This is the watertight body of a 28 kg uncrewed lake boat, three a year. Measure x from the centreline, y forward from the lid's aft edge and z up from the skeg's heel, 106 mm below the keel. The lid is 1890 x 670 mm with a pointed bow; its underside is at z = 269, a 6 mm seal gap above the hull's joint face at z = 263. M5 clip nuts for 3 mm sheet sit 12 mm inside the edge: each side at y = 80 to 1451 in steps of 228.5 and at 1649, and at x = 0 and ±178 across the stern. A 6 x 410 mm skeg tang enters at y = 355; a closed trunk, bonded inside over its slot, holds it and keeps the water out. Each thruster needs a seat tilted 10° at x = ±138, with M6 bolts at y = 182 and 314 and an M16 cable entry at 287. An M22 switch in the transom (x = -228, z = 224) with a 4 mm pin 16 mm below it, a port M6 drain (y = 79, z = 166) and an M6 bow eye (z = 215) also pass through. Knocks reach 250 N below and 300 N at the eye; framing bonded into the shell, and a block behind the eye, spread them. Loaded waterline: z = 170 at most.

Three shells a year justify one plug, not a mould set. ASA stands the sun and forms in one piece without seams below water. It is formed keel up over a male plug, so the inside is the accurate face, and the bottom touches first and stays thickest.

The wall is nominally 3 mm, which the clip nuts need at the flange. That is the formed wall, not the sheet: the draw adds about 0.45 m² to the 1.15 m² inside the rim, so 3 mm sheet would average 3 x 1.15 / 1.6 = 2.2 mm, with the sides thinner still. Start from 5 mm sheet, and measure the flange of the first shell before it is drilled. Sides draft 3° to release from the plug, and chines have a 10 mm outside radius so that the sheet isn't pinched. The body is 604 mm wide below the flange, leaving a 33 mm overhang for nuts and seal.

The bottom is a 10° vee out to x = 190, which gives the thrusters their tilted seats, then rises at 2°. It sweeps up to the stem from y = 1250. The keel slot is 422 x 8 mm: 1 mm of sealant each side of the tang and 6 mm at each end. Flange, slot and fitting holes are cut after forming.

The model, in CadQuery:

```python
"""Hull shell."""

import math
import cadquery as cq

DECK_Z = 272
DECK_LENGTH = 1890
DECK_WIDTH = 670
DECK_CORNER_R = 15
SHOULDER_R = 400
BOW_TIP_R = 8
WALL = 3
SEAL_GAP = 6
RIM_HOLE, SCREW_INSET = 5.5, 12
SCREW_FIRST_Y, SCREW_PITCH = 80, 228.5
MID_WING_Y, BOW_WING_Y = SCREW_FIRST_Y + 3 * SCREW_PITCH, 1649
AFT_SCREW_PITCH = 178
FLANGE_Z = DECK_Z - WALL - SEAL_GAP
FLANGE_R = 5
OVERHANG = 33
SIDE_DRAFT = 3  # for the forming plug
STEM_RAKE = 38
STEM_R = 14
QUARTER_R = 10
CHINE_Z = DECK_Z - 132
CHINE_R = 10
VEE_Z = CHINE_Z - 37  # where the two bottom planes would meet
DEADRISE = 10
KEEL_R = 200
KEEL_Z = VEE_Z + KEEL_R * (1 / math.cos(math.radians(DEADRISE)) - 1)
KNEE_X, KNEE_R, KNEE_RISE = 190, 300, 2
ROCKER_Y, ROCKER_R = 1250, 2800  # the bottom sweeps up to the stem
DRAIN_Y, DRAIN_Z = 79, 166  # in the port side
EYE_Z = 215
SKEG_T = 6
TANG_Y = 355
TANG_LENGTH = 410
TANG_PLAY, TANG_END_PLAY = 1, 6  # a side, filled with elastic sealant: it takes up the sheets' tolerance and their unlike growth
CORE_T = SKEG_T + 2 * TANG_PLAY
BOND = 1.5  # the framing is cut back by this much for a bead of gap-filling adhesive, which takes up the shell's 0.5 of forming error
TRUNK_SOLE = KEEL_Z + WALL + BOND
THRUSTER_X, THRUSTER_Y = 138, 260  # on the hull's outside
LEAD_Z = -27
PENETRATOR_D = 16
BRACKET_BOLTS = (54, -78)  # forward of THRUSTER_Y
BOLT_HOLE = 6.5
STOP_X = -228
STOP_Z = DECK_Z - 48
STOP_BARREL_D = 22
STOP_PIN_D, STOP_PIN_R = 4, 16  # keeps the switch from turning; it stands inside the bezel's seal


def sin(angle):
    return math.sin(math.radians(angle))


def cos(angle):
    return math.cos(math.radians(angle))


def tan(angle):
    return math.tan(math.radians(angle))


def rounded_outline(corners):
    """A polygon through (x, y) or (x, y, radius)."""
    points = [c[:2] for c in corners]
    outline = cq.Sketch().polygon([*points, points[0]])
    for x, y, radius in (c for c in corners if len(c) == 3):
        outline = outline.reset().vertices(cq.selectors.NearestToPointSelector((x, y, 0))).fillet(radius)
    return outline.reset()


def symmetric(corners):
    """The starboard corners, from the centreline round to it again, followed by their mirror images."""
    return [*corners, *[(-c[0], *c[1:]) for c in reversed(corners) if c[0]]]


def plan(half, aft, tip, corner, shoulder, stem):
    """Square stern, parallel sides, and a bow of 90 degrees on round shoulders."""
    return rounded_outline(symmetric([(half, aft, corner), (half, tip - half, shoulder), (0, tip, stem)]))


def half_beam(y, half, aft, tip, corner, shoulder, stem):
    """Half the width of that plan at y."""
    past = y - (tip - half - shoulder * tan(22.5))
    if past > shoulder * sin(45):
        return tip - y
    return half - shoulder + math.sqrt(shoulder**2 - max(past, 0) ** 2)


def deck_line(inset=0):
    return (DECK_WIDTH / 2 - inset, inset, DECK_LENGTH - inset / cos(45), max(DECK_CORNER_R - inset, BOW_TIP_R), SHOULDER_R - inset, BOW_TIP_R)


def waterline(z, inset=0):
    """The hull's plan at height z, so far inside its skin."""
    down = FLANGE_Z - z
    side = OVERHANG + down * tan(SIDE_DRAFT) + inset
    bow = (OVERHANG + inset * math.hypot(1, tan(STEM_RAKE) * cos(45))) / cos(45) + down * tan(STEM_RAKE)
    return (DECK_WIDTH / 2 - side, side, DECK_LENGTH - bow, QUARTER_R - inset, SHOULDER_R - OVERHANG - inset, STEM_R - inset)


def bottom_z(x, inset=0):
    """Height of the bottom's flats at x."""
    vee = VEE_Z + inset / cos(DEADRISE) + x * tan(DEADRISE)
    flat = VEE_Z + KNEE_X * tan(DEADRISE) + inset / cos(KNEE_RISE) + (x - KNEE_X) * tan(KNEE_RISE)
    return min(vee, flat)


def bottom_line(inset):
    """Keel and knee of the bottom's section, with their radii."""
    knee = KNEE_X - inset * sin((DEADRISE + KNEE_RISE) / 2)
    return [(0, bottom_z(0, inset), KEEL_R - inset), (knee, bottom_z(knee, inset), KNEE_R + inset)]


def side_holes(rows):
    """Holes of the rim, port and starboard at each y."""
    line = deck_line(SCREW_INSET)
    return [(side * half_beam(y, *line), y) for y in rows for side in (-1, 1)]


RIM_HOLES = [
    *side_holes([SCREW_FIRST_Y, MID_WING_Y, BOW_WING_Y]),
    *side_holes([SCREW_FIRST_Y + k * SCREW_PITCH for k in (1, 2, 4, 5, 6)]),
    *((k * AFT_SCREW_PITCH, SCREW_INSET) for k in (-1, 0, 1)),
]
BILGES = [cq.Location((side * THRUSTER_X, THRUSTER_Y, bottom_z(THRUSTER_X)), (0, -side * DEADRISE, 0)) for side in (-1, 1)]
STOP_SEAT = cq.Location((STOP_X, waterline(STOP_Z)[1], STOP_Z), (90 + SIDE_DRAFT, 0, 0))
DRAIN_SEAT = cq.Location((-waterline(DRAIN_Z)[0], DRAIN_Y, DRAIN_Z), (0, -90 - SIDE_DRAFT, 0))
EYE_SEAT = cq.Location((0, waterline(EYE_Z)[2] - STEM_R * (1 / cos(45) - 1), EYE_Z), (-90 - STEM_RAKE, 0, 0))
THRUSTER_HOLES = [*((y, BOLT_HOLE) for y in BRACKET_BOLTS), (-LEAD_Z, PENETRATOR_D + 0.5)]
HULL_HOLES = [
    (STOP_SEAT, STOP_BARREL_D + 0.5),
    (STOP_SEAT * cq.Location((0, -STOP_PIN_R, 0)), STOP_PIN_D + 0.2),
    (DRAIN_SEAT, BOLT_HOLE),
    (EYE_SEAT, BOLT_HOLE),
    *((bilge * cq.Location((0, y, 0)), d) for bilge in BILGES for y, d in THRUSTER_HOLES),
]
KEEL_SLOT = (TANG_LENGTH + 2 * TANG_END_PLAY, CORE_T)


def hull_sides(inset):
    """Sides, transom and stem as a solid, so far inside their skin."""
    plans = [plan(*waterline(z, inset)).moved(cq.Location((0, 0, z))) for z in (VEE_Z - 5, DECK_Z + 10)]
    return cq.Workplane("XY").placeSketch(*plans).loft(ruled=True)


def hull_body(inset):
    """The hull as a solid, so far inside its skin."""
    wide = DECK_WIDTH / 2
    outline = rounded_outline(symmetric([*bottom_line(inset), (wide, bottom_z(wide, inset)), (wide, DECK_Z + 60)]))
    section = cq.Workplane("XZ", origin=(0, ROCKER_Y, 0)).placeSketch(outline)
    rocker = section.revolve(16, (0, CHINE_Z + ROCKER_R, 0), (1, CHINE_Z + ROCKER_R, 0))
    bottom = section.extrude(ROCKER_Y).union(rocker)
    body = hull_sides(inset).intersect(bottom)
    under = [face for face in body.faces().vals() if face.normalAt().z < -0.9]
    chine = [
        edge for face in under for edge in face.Edges()
        if sum(any(edge.isSame(e) for e in other.Edges()) for other in under) == 1
    ]
    return body.newObject(chine).fillet(CHINE_R - inset)


def keel_slot():
    """From under the keel up to the trunk."""
    return cq.Workplane("XY", origin=(0, TANG_Y, TRUNK_SOLE)).slot2D(*KEEL_SLOT, 90).extrude(-2 * WALL)


flange_plane = cq.Workplane("XY", origin=(0, 0, FLANGE_Z))
above = cq.Workplane("XY", origin=(0, 0, FLANGE_Z - 1)).rect(2 * DECK_WIDTH, 3 * DECK_LENGTH).extrude(50)

hull = hull_body(0).cut(above).union(flange_plane.placeSketch(plan(*deck_line())).extrude(-WALL))
hull = hull.newObject(hull.faces("|Z").faces("<Z").val().innerWires()[0].Edges()).fillet(FLANGE_R)
hull = hull.cut(hull_body(WALL))
hull = hull.newObject(hull.faces("|Z").faces(">Z").val().innerWires()[0].Edges()).fillet(FLANGE_R + WALL)
hull = hull.cut(flange_plane.pushPoints(RIM_HOLES).circle(RIM_HOLE / 2).extrude(-2 * WALL))
hull = hull.cut(keel_slot())  # for the skeg's tang
for seat, diameter in HULL_HOLES:
    hull = hull.cut(cq.Workplane(cq.Plane(seat)).cylinder(3 * WALL, diameter / 2))

result = hull
```
